A strut of a worn arm support ends in a 20 mm ball on an 11 mm stem. This ring stays on the ball, and a waist socket grips it. It must let the strut spin freely and tilt 32 degrees, then stop it. It goes on over an 18 mm collar at the stem's far end, and a snap ring of 1.5 mm wire, 20 mm across at the wire's centre, keeps the ball in from below. Heights are from the ball's centre. The socket's bore is 25.3 mm from +4 to -5 mm and narrows to 21.9 mm at -8. There its floor carries the ring, and a round seat in the floor, of 10.15 mm radius about the ball's centre, takes the strut's downward thrust off the snap ring. A cover with a 25.3 mm hole surrounds the ring from +5.5 to +8. A 1.2 mm latch, its underside at +4, closes to 11 mm from the axis and moves 2.2 mm aside. Loads: 60 N in work, 10 N m at the stop, outdoors. Make 1,000 a year.

The ring is bearing, tilt stop and catch in one, so I turn it from 42CrMo4 bar that is sold tempered, and nickel plate it.

Its mouth is a cone at 32 degrees to the axis, placed so that the 11 mm stem comes to lie along the flank and not on an edge. The throat is 18.8 mm: it passes the collar with 0.4 mm a side and overlaps the ball by 0.6 mm a side.

Outside, the ring is 25 mm across with a 22 mm groove from 3.7 to 5.5 mm above the centre. The groove's flat lower shoulder gives the latch a 1.5 mm catch. The foot tapers to 21.6 mm, which pushes the latch aside on the way in.

The snap ring's groove is 1.6 mm wide, 4.4 mm below the centre. The thinnest wall, at the foot's edge, is 0.65 mm.

CAD program (CadQuery, mm):

```python
"""Ball race. It stays on the ball, and is what the latch holds. The stem comes to lie along its conical mouth, which is the tilt stop."""

from math import cos, radians, tan
import cadquery as cq

BALL_D = 20
BALL_PLAY = 0.3
COVER_Z = 5.5
COVER_T = 2.5
HIP_TILT = 32
RACE_D = 25
RACE_ROOT = 22
RACE_BORE = BALL_D + BALL_PLAY
RACE_THROAT = 18.8
RACE_FOOT, RACE_NOSE, RACE_KNEE, RACE_SHOULDER, RACE_SEAT = -8, 21.6, -5, 3.7, (1.6, 3.8)
RING_WIRE, RING_Z, RING_GROOVE = 1.5, -4.4, 1.6
STEM_D = 11

RACE_TOP, MOUTH_R, MOUTH_SLOPE = COVER_Z + COVER_T, STEM_D / 2 / cos(radians(HIP_TILT)), tan(radians(HIP_TILT))
RACE_OUTSIDE = [(RACE_NOSE / 2, RACE_FOOT), (RACE_D / 2, RACE_KNEE), (RACE_D / 2, RACE_SHOULDER), (RACE_ROOT / 2, RACE_SHOULDER), (RACE_ROOT / 2, COVER_Z), (RACE_D / 2, COVER_Z), (RACE_D / 2, RACE_TOP)]
RACE_MOUTH = [(MOUTH_R + MOUTH_SLOPE * RACE_TOP, RACE_TOP), (RACE_THROAT / 2, (RACE_THROAT / 2 - MOUTH_R) / MOUTH_SLOPE)]
RACE_INSIDE = [(RACE_THROAT / 2, RACE_SEAT[1]), (RACE_BORE / 2, RACE_SEAT[0]), (RACE_BORE / 2, RACE_FOOT)]

race = (
    cq.Workplane("XZ")
    .polyline([*RACE_OUTSIDE, *RACE_MOUTH, *RACE_INSIDE])
    .close()
    .revolve(360, (0, 0), (0, 1))
)
ring_groove = cq.Workplane("XY", origin=(0, 0, RING_Z)).cylinder(RING_GROOVE, (BALL_D + RING_WIRE) / 2)
race = race.cut(ring_groove)  # wire ring DIN 73130, 20 x 1.5

result = race
```
